The switchgear of an etcher, at 200 V, sits in a cabinet under the process chamber. This cover shuts the cabinet's front and comes off with a tool for service.

The frame's front is 750 mm wide and 446 mm high, of 28.6 mm square tube with 4 mm outer corners. From its middle, seen from outside, there are M5 threads at:
- 360.7 mm left and right, at heights of -208.7, 0 and +208.7 mm
- -208, 0 and +208 mm on the top rail, at +208.7 mm
- 0 on the bottom rail, at -208.7 mm

A snap-in filter fan sits 80 mm left of the middle and 110 mm below it. It needs an opening 92 mm square, its grille is 116.5 mm square, and its clips are made for 1.5 mm sheet. It weighs 0.22 kg, the only load besides the cover itself. Indoor air, now and then a wet cloth. 12 a year.

The cover must keep hands off live parts, carry a small fan and come away easily. Tube stands behind all four edges, so a flat sheet is stiff enough without folded rims. I have it laser-cut from DC01 steel and powder coated; at 12 a year no tool pays.

The fan's clips settle the thickness: 1.52 mm. The cover then weighs about 3.7 kg (738 x 434 mm less the opening, x 1.52 mm x 7.85 g/cm³), which one person can hold while undoing the screws.

Its edges lie 6 mm inside the frame's outline. The tubes are rounded for the first 4 mm, so the edge still rests on a flat. The corners have a 4 mm radius.

Ten 5.5 mm holes match the frame's M5 threads, the outer ones 8.3 mm from the edge. The fan's opening is 92 mm square, and the grille hides its cut edge by 12 mm all round. Below the opening 61 mm of sheet remain.

The cover needs an earth point of its own. Its coat insulates it from the frame, and without a strap a loose 200 V wire could make it live. So before coating, an M4 x 12 stud is welded on its inner face, 290 mm left of the middle and 140 mm below it, seen from outside. The stud is kept free of paint and takes a 4 mm² strap from the cabinet's earth block.

CAD program (build123d, mm):

```python
"""Front cover."""

from build123d import *

SKIN = 1.52
CLEAR = {3: 3.4, 4: 4.5, 5: 5.5, 6: 6.6, 8: 9}  # clearance holes
UP, DOWN = (0, 0, 1), (0, 0, -1)
SIDES = (-1, 1)
LOW = (Align.CENTER, Align.CENTER, Align.MIN)
WIDTH = 750
BASE_Z = 190
RAIL_Z = 636
TUBE = 28.575
POST_X = (WIDTH - TUBE) / 2
UPPER_Z = RAIL_Z - TUBE / 2
CABINET_Z = (BASE_Z + RAIL_Z) / 2
COVER_INSET, COVER_R = 6, 4
COVER_H = RAIL_Z - BASE_Z - 2 * COVER_INSET
COVER_ROW = UPPER_Z - CABINET_Z
COVER_TOP_X = (-208, 0, 208)
FAN_AT = (-80, -110)
COVER_EARTH_AT = (-290, -140)
STUD_D, STUD_L = 4, 12  # weld stud M4


def at(point, way=UP):
    """The place whose z axis points along way."""
    return Plane(origin=point, z_dir=way).location


def boss(places, d, length, way=UP, mode=Mode.ADD):
    with Locations(*[at(p, way) for p in places]):
        Cylinder(d / 2, length, align=LOW, mode=mode)


def drill(places, d, depth, way=UP):
    boss(places, d, depth, way, Mode.SUBTRACT)


def plate(w, d, t, r=0, middle=(0, 0), mode=Mode.ADD):
    with BuildSketch() as outline:
        with Locations(middle):
            RectangleRounded(w, d, r) if r else Rectangle(w, d)
    extrude(outline.sketch, amount=t, mode=mode)


END_COVER_SCREWS = [(s * POST_X, k * COVER_ROW) for s in SIDES for k in (-1, 0, 1)] + [(x, COVER_ROW) for x in COVER_TOP_X] + [(0, -COVER_ROW)]
FAN_CUT = 92  # square cut-out

with BuildPart() as p:
    plate(WIDTH - 2 * COVER_INSET, COVER_H, SKIN, COVER_R)
    plate(FAN_CUT, FAN_CUT, SKIN, 0, FAN_AT, Mode.SUBTRACT)
    drill(END_COVER_SCREWS, CLEAR[5], SKIN)
    boss([COVER_EARTH_AT], STUD_D, STUD_L, DOWN)  # earth stud on the inner face, welded before coating and kept free of paint

result = p.part
```
